- A frame that holds the upper of two 100 mm wafers down while the pair is carried into a bonder and heated.
- Datum: wafer centre; z 0 is the upper wafer's top. The wafer's flat is at y −47.3.
- A graphite electrode, 99 mm across and 3 mm thick, lies on the same wafer at up to 2,000 V. It has notches 10 mm wide, from radius 42.5 outward, at 45°, 135° and 270°.
- A flat press plate, 140 mm across, comes down on the electrode at z 3.
- Two spring clips press on the frame near x ±75, y 1, with an estimated 3 N each. Their fingers are 5.5 mm wide and end at x ±72.75. They open to 5.5 mm above the lower wafer's seat, and wafers up to 3.5 mm in all should fit.
- Spacer flags, 0.05 mm thick, lie between the wafers at 30°, 150° and 270°.
- Vacuum or nitrogen, up to 550 °C. 25 a year.

Beside a live electrode at 550 °C the frame must insulate, keep its shape and stay clean against the wafer. Fused silica does all three. The outline and window are cut in one setting from polished sheet.

Thickness is limited twice. The clips open to 5.5 mm, so 2 mm of glass under them and the flags' 0.05 mm would leave 3.45 mm for wafers, 0.05 mm short of the 3.5 mm wanted. So the top has a land under each clip, 0.2 mm deep, from x ±70 outward and from y −5 to 15; that leaves 3.65 mm. The glass also lies 1 mm below the electrode's top, so the press never touches it.

The window follows the wafer, flat included, 0.5 mm outside its edge. Only three tabs reach in, to radius 43, so all three always bear. They are 7 mm wide and stand 1.5 mm clear of each side of the electrode's notches. Each is within 15° of a flag, so the clips' force goes down almost directly into the flags.

Outside, the frame extends to x ±77, under both clips. The corners are cut off, which still leaves about 14.5 mm of glass beside the window. Five matt lands are ground 0.2 mm deep in the top, two of them under the clips.

The part in FreeCAD (millimetres):

```python
"""Clamping glass. Bears on the upper wafer with three tabs."""

import math

import FreeCAD as App
import Part
from FreeCAD import Vector

UP = Vector(0, 0, 1)


def symmetric(right_half):
    return [*right_half, *((-x, y) for x, y in reversed(right_half))]


WAFER_D = 100
WAFER_FLAT = 32.5
WAFER_FLAT_Y, WAFER_MARGIN = -math.sqrt(WAFER_D**2 - WAFER_FLAT**2) / 2, 0.5
GLASS_T, GLASS_HALF, GLASS_TABS, GLASS_TAB_R = 2, [(15, -78), (77, -14), (77, 15), (15, 77)], (45, 135, 270), 43
GLASS_LANDS, GLASS_LAND_SINK = [((-5, 18), (45, 80)), ((-80, 80), (-36, -20)), ((-80, -70), (-5, 15)), ((70, 80), (-5, 15))], 0.2  # ground matt: x and y from and to; the last two lie under the clips
GLASS_TAB_W = 7


def round_corners(solid, r):
    """Fillet all the upright edges of a plate."""
    return solid.makeFillet(r, [e for e in solid.Edges if e.BoundBox.ZLength > GLASS_T / 2])


def block(xs, ys, z0, z1):
    """A box; xs and ys are each a pair of limits."""
    (x0, x1), (y0, y1) = xs, ys
    return Part.makeBox(x1 - x0, y1 - y0, z1 - z0, Vector(x0, y0, z0))


points = [Vector(x, y, 0) for x, y in symmetric(GLASS_HALF)]
outline = Part.Face(Part.makePolygon(points + points[:1]))
glass = round_corners(outline.extrude(UP * GLASS_T), 3)

# The cylinder's seam is turned to the side that the wafer flat cuts away
window = Part.makeCylinder(WAFER_D / 2 + WAFER_MARGIN, GLASS_T).rotated(Vector(), UP, -90)
flat_y = WAFER_FLAT_Y - WAFER_MARGIN
window = window.cut(block((-WAFER_D / 2, WAFER_D / 2), (flat_y - WAFER_D, flat_y), 0, GLASS_T))
tab = block((GLASS_TAB_R, GLASS_TAB_R + 20), (-GLASS_TAB_W / 2, GLASS_TAB_W / 2), 0, GLASS_T)
for a in GLASS_TABS:
    window = window.cut(tab.rotated(Vector(), UP, a))
glass = glass.cut(round_corners(window, 2.2))

for land in GLASS_LANDS:
    glass = glass.cut(block(*land, GLASS_T - GLASS_LAND_SINK, GLASS_T))

result = glass.removeSplitter()
Part.show(result)
```
